- Slips over a 6 mm hex key so that the same key turns M10 cap screws: 8 mm hexagon to ISO 2936.
- Datum: the key's tip, and its axis. The key is at most 6.00 mm across flats.
- It is held by a split ring of 0.6 mm wire, 7.65 mm outside when free and 8.1 mm when the key spreads it. With the piece fully on, the ring's centre must lie 7.5 mm behind the key's tip. The ring goes in through the open end and must stay in when the key is pulled out.
- Room when folded: a flat face runs 5.6 mm from the axis, and another part begins 12.1 mm beyond the key's tip.
- Carries 15 N m.
- Used wet; 50,000 a year.

A round sleeve of 10 mm clears the flat face by 0.6 mm and leaves 1.5 mm of wall at the socket's corners. The socket is 6.1 mm across flats and 9 mm deep. Beyond its floor come 3.5 mm of solid sleeve and an 8 mm long hexagon, so the piece ends 11.5 mm past the key's tip, inside the 12.1 mm.

It is cold forged from 42CrMo4 with both hexagons, which wastes little steel. Only the ring's groove needs turning: 8.3 mm across, so the spread ring keeps 0.1 mm a side, and 0.8 mm wide. The groove's inner wall is also the floor of the round mouth, so the ring is backed squarely while the key pushes through.

The mouth tapers from 8.2 to 7.3 mm. That squeezes the 7.65 mm ring on its way in, and the ring then springs out behind the lip.

The piece is hardened to 52 HRC and nickel plated. The outer hexagon is made 7.96 mm to leave room for the plating.

CAD program (CadQuery, mm):

```python
"""Adapter. Along z, with the socket's mouth at z = 0."""

import math
import cadquery as cq

UNDERSIZE = 0.04
KEY_CHAMFER = 0.08  # share of the size across flats; the outer hexagon's long edges are drawn sharp
SLEEVE_D, SLEEVE_LENGTH, SLEEVE_EDGE_R = 10, 12.5, 0.4
BIT_AF, BIT_LENGTH = 8 - UNDERSIZE, 8  # 8 mm hexagon to ISO 2936
SOCKET_AF, SOCKET_DEPTH = 6.1, 9  # takes a 6 mm key to ISO 2936
MOUTH_D, MOUTH_FLARE, MOUTH_LEAD = 7.3, 8.2, 0.8  # its cone closes the grip ring on the way in
GROOVE_D, GROOVE_W, GROOVE_AT = 8.3, 0.8, 1.2  # its inner wall is the mouth's floor, and backs the ring while the key goes in
MOUTH_DEPTH = GROOVE_AT + GROOVE_W


def corners(af):
    """A hexagon's size across corners."""
    return af / math.cos(math.radians(30))


def tip_profile(af):
    """A 45 degree chamfer on a hexagon that ends at z = 0, as (r, z)."""
    size, corner = KEY_CHAMFER * af, corners(af) / 2
    return [(corner, -size), (corner - size, 0)]


def outside(profile):
    """The ring that lies outside a profile about the z axis."""
    (first, low), (last, high) = profile[0], profile[-1]
    return (
        cq.Workplane("XZ")
        .polyline([*profile, (last + 1, high), (first + 1, low)])
        .close()
        .revolve(360, (0, 0, 0), (0, 1, 0))
    )


bevel = outside(tip_profile(BIT_AF)).translate((0, 0, SLEEVE_LENGTH + BIT_LENGTH))
bit = (
    cq.Workplane("XY", origin=(0, 0, SLEEVE_LENGTH / 2))
    .polygon(6, corners(BIT_AF))
    .extrude(SLEEVE_LENGTH / 2 + BIT_LENGTH)
    .cut(bevel)
)
socket = cq.Workplane("XY").polygon(6, corners(SOCKET_AF)).extrude(SOCKET_DEPTH)
mouth = (
    cq.Workplane("XZ")
    .polyline([
        (0, 0),
        (MOUTH_FLARE / 2, 0),
        (MOUTH_D / 2, MOUTH_LEAD),
        (MOUTH_D / 2, GROOVE_AT),
        (GROOVE_D / 2, GROOVE_AT),
        (GROOVE_D / 2, MOUTH_DEPTH),
        (0, MOUTH_DEPTH),
    ])
    .close()
    .revolve(360, (0, 0, 0), (0, 1, 0))
)

result = (
    cq.Workplane("XY")
    .circle(SLEEVE_D / 2)
    .extrude(SLEEVE_LENGTH)
    .edges("%CIRCLE")
    .fillet(SLEEVE_EDGE_R)
    .union(bit)
    .cut(socket)
    .cut(mouth)
)
```
